A driven wheel of a small rover hangs on one side of its leg, and this pin joins the two. Measure from the leg's inner face.

The leg is 9.5 mm thick with a 7 mm bore. An M2 set screw comes in at 6 mm, from the leg's far end. A wheel sleeve stands against the leg's outer face and has a 7 mm bore down to 20 mm. Both must sit tight.

The motor's lead, 1.4 mm thick, comes from the sleeve along the axis. It leaves sideways toward the shoulder, opposite the set screw, into a groove centred at 1.9 mm. A 3.6 mm silicone bung seals round it.

A hard landing puts 410 N on the wheel, 59 mm outside the leg. Ten a year.

At the leg's outer face the landing bends the pin with 410 N × 59 mm = 24 N m. A 7.04 mm pin with a 3.2 mm bore then sees about 740 MPa. That is beyond 7075 aluminium but well inside the 1,300 MPa of 420 stainless steel at 48 HRC.

The bore passes the lead and squeezes the 3.6 mm bung. The outside is ground after hardening, 0.04 mm over the 7 mm bores, for a press fit in leg and sleeve. The pin is 19.5 mm long: 9 mm sit in the leg and 10.5 mm in the sleeve.

A slot 1.5 mm wide at the inner end lets the lead turn into its groove. A 2.1 mm hole on the opposite side takes the set screw, so the pin can neither turn nor creep out.

The model, in build123d:

```python
"""Axle pin. Hardened; it carries the motor sleeve in the leg, with 740 MPa in an upright landing.

z = 0 lies 10.5 mm from the leg's inner face, 1 mm outside the leg; z points to the wheel, x away from the shoulder.
"""

from build123d import *

LEG_W = 9.5
SPIGOT_D = 7
SPIGOT_L = 9
SPIGOT_SCREW = 6
DUCT_W = 1.5
DUCT_Z = 1.9
NECKS = (1, 8)  # gap between leg and wheel, front and rear
SLEEVE_FLOOR = 9.5
SLEEVE_DUCT = 3.2
BREAK = 0.3  # lead-in chamfer
PRESS = 0.04


def shape(points):
    """A polygon that faces up, whichever way its corners run."""
    area = sum(a[0] * b[1] - a[1] * b[0] for a, b in zip(points, [*points[1:], points[0]]))
    with BuildSketch() as face:
        Polygon(*(points if area > 0 else points[::-1]), align=None)
    return face.sketch


def rounded(points, radius):
    with BuildSketch() as face:
        add(shape(points))
        fillet(face.vertices(), radius)
    return face.sketch


def section(outside, inside=()):
    """Half section of a round piece about z. Both lists are (diameter, z), rising."""
    inside = inside or [(0, outside[0][1]), (0, outside[-1][1])]
    with BuildSketch(Plane.XZ) as half:
        add(shape([(d / 2, z) for d, z in [*outside, *inside[::-1]]]))
    return half.sketch


def step(d, low, high, start=0, end=0):
    """One diameter of a section, with a chamfer at either end: negative on a shaft, positive in a bore."""
    return ([(d + 2 * start, low), (d, low + abs(start))] if start else [(d, low)]) + ([(d, high - abs(end)), (d + 2 * end, high)] if end else [(d, high)])


def bore(d, low, high, *places, start=0, end=0, plane=Plane.XY):
    """Cuts round holes in the piece that is being built, along the plane's normal."""
    with BuildPart(mode=Mode.PRIVATE) as drill:
        revolve(section(step(d, low, high, start, end)), Axis.Z)
    add([plane.location * Pos(*place) * drill.part for place in places or [(0, 0)]], mode=Mode.SUBTRACT)


def slab(face, low, high, mode=Mode.ADD, plane=Plane.XY):
    """Extrudes a flat shape between two heights of the plane."""
    extrude(plane.offset(low) * face, amount=high - low, dir=plane.z_dir, mode=mode)


def oblong(x0, x1, y0, y1, radius=0):
    corners = [(x0, y0), (x1, y0), (x1, y1), (x0, y1)]
    return rounded(corners, radius) if radius else shape(corners)


SPIGOT_KEYS = [SPIGOT_SCREW - LEG_W - neck for neck in NECKS]  # where the set screw enters
SPIGOT_PORT = (-NECKS[0] - SPIGOT_L, DUCT_Z + 2 - LEG_W - NECKS[0])
PIN_OUT = step(SPIGOT_D + PRESS, SPIGOT_PORT[0], SLEEVE_FLOOR, -BREAK, -BREAK)

with BuildPart() as pin:
    revolve(section(PIN_OUT, step(SLEEVE_DUCT, SPIGOT_PORT[0], SLEEVE_FLOOR)), Axis.Z)
    bore(2.1, 0, SPIGOT_D, (0, SPIGOT_KEYS[0]), plane=Plane.YZ)
    slab(oblong(-DUCT_W / 2, DUCT_W / 2, SPIGOT_PORT[0] - 1, SPIGOT_PORT[1], DUCT_W / 2 - 0.01), -SPIGOT_D, 0, Mode.SUBTRACT, Plane.YZ)

result = pin.part
```
